Loose leads and plugs surround the encoder at a motor's rear. Give them a carrier that keeps them off it. Datum: the shield's rear face, z toward the lid; angles from x.

The encoder is 36 mm across and ends at z = 21. Its two sockets face the lid at x = -11.5, y = 3.5 and -4.5, and are plugged with your part in place. The shield has 2.5 mm holes, 3 mm deep, at radius 20.8, 25° and 126°, and a flat spot at 227°. Seven leads come up through it at radius 19.5, 242° to 288°; the earth lead rises beside them at radius 21, 295°. Spare lead loops round the outside, inside a bore of 47.5 mm at z = 7.5.

Two couplers lie on top along y, 13 x 22 and 5.5 x 17 mm, both 4.3 high, centred at (6.5, -2) and (-4.25, -1.5). The lid's foam, 3 mm thick, presses them down from z = 29. A pair of 0.9 mm data leads needs relief from pulls. 110 °C.

Insulating, stiff at 110 °C and full of small ribs: that is a moulding, in PBT-GF30 V0 with 1 mm walls.

It is a cap over the encoder, 38.2 mm inside, with its deck at z = 22.7. Couplers 4.3 mm high then end at 27 and squeeze the foam from 3 mm to 2. The foam holds down the guard as well, so it needs no screws. Three legs stand on the shield, and two have 2.3 mm pegs that fix its place.

A foot 46 mm across carries the looped leads. It is cut away from 236° to 308°, where the leads come up. A window in the deck, 6.4 x 15 mm, leaves both sockets open.

Each coupler lies between ribs 2.5 mm high, 0.25 mm off its sides, with low ledges at its ends that the leads pass over. Two posts 1.6 mm apart pinch the data pair, so a pull ends there and not at the plug.

CAD program (CadQuery, mm):

```python
"""Encoder guard; z = 0 is the underside of its foot, 7.5 mm above the shield's rear face."""

import math
import cadquery as cq

FLANGE = 58
FLANGE_THICK = 7
HOUSING_LONG = 96
SHIELD_THICK = 7
HOUSING_END = FLANGE_THICK + HOUSING_LONG
DRAFT_OUT = 2
DRAFT_IN = 3
LEAD_IN = 0.5
SPIGOT_LONG = 4.5
INSULATOR_DRAFT = 0.5
SIGNAL_LEAD = 0.9
SHIELD_BACK = SHIELD_THICK + SPIGOT_LONG
CLAMP_GRIP = 0.2
ENCODER_AT = HOUSING_END + SHIELD_BACK
ENCODER_LONG = 21
DATA_PLUG = (-11.5, 3.5, -90, 0)
GUARD_AT, GUARD_ID, GUARD_FOOT_D, GUARD_WALL, GUARD_GAP, GUARD_DRAFT, GUARD_EDGE = 122, 38.2, 46, 1, 0.7, 1.5, 1.5
GUARD_OPEN = (236, 308)  # where the leads that come up from the shield pass its foot
GUARD_WINDOW = (-11.8, 6.4, 15)  # over the encoder's plugs: x, width and length
LEG_CIRCLE, LEG_ANGLES, LEG_D = 20.8, (25, 126, 227), 2.8  # the first two have pegs
PEG_D = 2.3
PEG_LONG = 2.5
DECK_AT = ENCODER_AT + ENCODER_LONG + GUARD_GAP + GUARD_WALL
POWER_COUPLER, BRAKE_COUPLER = (6.5, -2, 13, 22, 4, 3), (-4.25, -1.5, 5.5, 17, 2, 2)  # x, y, width, length, ways and pitch
TRAY_RIB, TRAY_PLAY, TRAY_HIGH, TRAY_LEDGE, TRAY_ROOT = 1, 0.25, 2.5, 1.1, 0.25
GRIP_AT, GRIP_WIDE, GRIP_HIGH = -16.3, 1.5, 4.6  # two posts pinch the data pair


def lean(depth, angle):
    """How far a drafted wall leans over its depth."""
    return depth * math.tan(math.radians(angle))


def polar(radius, angle):
    return radius * math.cos(math.radians(angle)), radius * math.sin(math.radians(angle))


def cone(low, high, long, z=0):
    """A drafted round that stands on z."""
    return cq.Workplane(obj=cq.Solid.makeCone(low, high, long, pnt=cq.Vector(0, 0, z)))


def is_root(edge):
    """Whether an edge is a sharp inside edge of the foot, its legs or the deck."""
    x, y, z = edge.Center().toTuple()
    if abs(z - GUARD_HIGH) < 0.01:  # around the ribs, ledges and posts, but not the window
        return edge.geomType() == "LINE" and abs(x - window_x) > window_wide / 2
    if edge.geomType() == "CIRCLE":  # around the legs, and where the foot meets the wall
        return (abs(z) < 0.01 and edge.radius() < LEG_D) or (abs(z - GUARD_WALL) < 0.01 and edge.radius() < outside)
    return 0.01 < z < GUARD_WALL - 0.01 and math.hypot(x, y) < LEG_CIRCLE  # at the ends of the foot


LEGS = [polar(LEG_CIRCLE, a) for a in LEG_ANGLES]
PEGS = LEGS[:2]
GUARD_HIGH, LEG_HIGH = DECK_AT - GUARD_AT, GUARD_AT - ENCODER_AT

inside, outside, under = GUARD_ID / 2, GUARD_ID / 2 + GUARD_WALL, GUARD_HIGH - GUARD_WALL
window_x, window_wide, window_long = GUARD_WINDOW

foot = cone(GUARD_FOOT_D / 2, GUARD_FOOT_D / 2 - lean(GUARD_WALL, DRAFT_OUT), GUARD_WALL)
start, end = GUARD_OPEN
opening = (
    cq.Workplane("XY")
    .polyline([(0, 0), polar(FLANGE, start), polar(FLANGE, (start + end) / 2), polar(FLANGE, end)])
    .close()
    .extrude(GUARD_WALL, both=True)
)
cap = cone(outside, outside - lean(GUARD_HIGH, GUARD_DRAFT), GUARD_HIGH).edges(">Z").fillet(GUARD_EDGE)
cavity = cone(inside, inside - lean(under, GUARD_DRAFT), under).edges(">Z").fillet(GUARD_EDGE - GUARD_WALL)
guard = foot.cut(opening).union(cap).cut(cavity)

leg_end = LEG_D / 2 - lean(LEG_HIGH, INSULATOR_DRAFT)
leg = cone(leg_end, LEG_D / 2, LEG_HIGH, -LEG_HIGH).val()
legs = cq.Workplane("XY").pushPoints(LEGS).eachpoint(lambda loc: leg.moved(loc))
pegs = (
    cq.Workplane("XY", origin=(0, 0, -LEG_HIGH - PEG_LONG))
    .pushPoints(PEGS)
    .circle(PEG_D / 2)
    .extrude(PEG_LONG)
    .faces("<Z")
    .edges()
    .chamfer(LEAD_IN)
)
guard = guard.union(legs).union(pegs)

window = (
    cq.Workplane("XY", origin=(window_x, 0, under))
    .placeSketch(cq.Sketch().rect(window_wide, window_long).vertices().fillet(1))
    .extrude(GUARD_WALL, taper=DRAFT_IN)
)
guard = guard.cut(window)

# trays for the couplers: ribs at their sides, ledges under their leads
margin = 2 * TRAY_PLAY + TRAY_RIB
ribs, ledges = cq.Sketch(), cq.Sketch()
for x, y, wide, long, *_ in (POWER_COUPLER, BRAKE_COUPLER):
    across, along = (wide + margin) / 2, (long + margin) / 2
    ribs = ribs.push([(x - across, y), (x + across, y)]).rect(TRAY_RIB, long / 2).reset()
    ledges = ledges.push([(x, y - along), (x, y + along)]).rect(wide / 2, TRAY_RIB).reset()
ribs = ribs.clean()

deck = (0, 0, GUARD_HIGH)
guard = guard.union(cq.Workplane("XY", origin=deck).placeSketch(ribs).extrude(TRAY_HIGH, taper=INSULATOR_DRAFT))
guard = guard.union(cq.Workplane("XY", origin=deck).placeSketch(ledges).extrude(TRAY_LEDGE, taper=INSULATOR_DRAFT))
grips = (
    cq.Workplane("XY", origin=(GRIP_AT, DATA_PLUG[1], GUARD_HIGH))
    .rarray(1, 2 * SIGNAL_LEAD + GRIP_WIDE - CLAMP_GRIP, 1, 2)
    .rect(TRAY_RIB, GRIP_WIDE)
    .extrude(GRIP_HIGH, taper=INSULATOR_DRAFT)
)
guard = guard.union(grips)

result = guard.edges().filter(is_root).fillet(TRAY_ROOT)
```
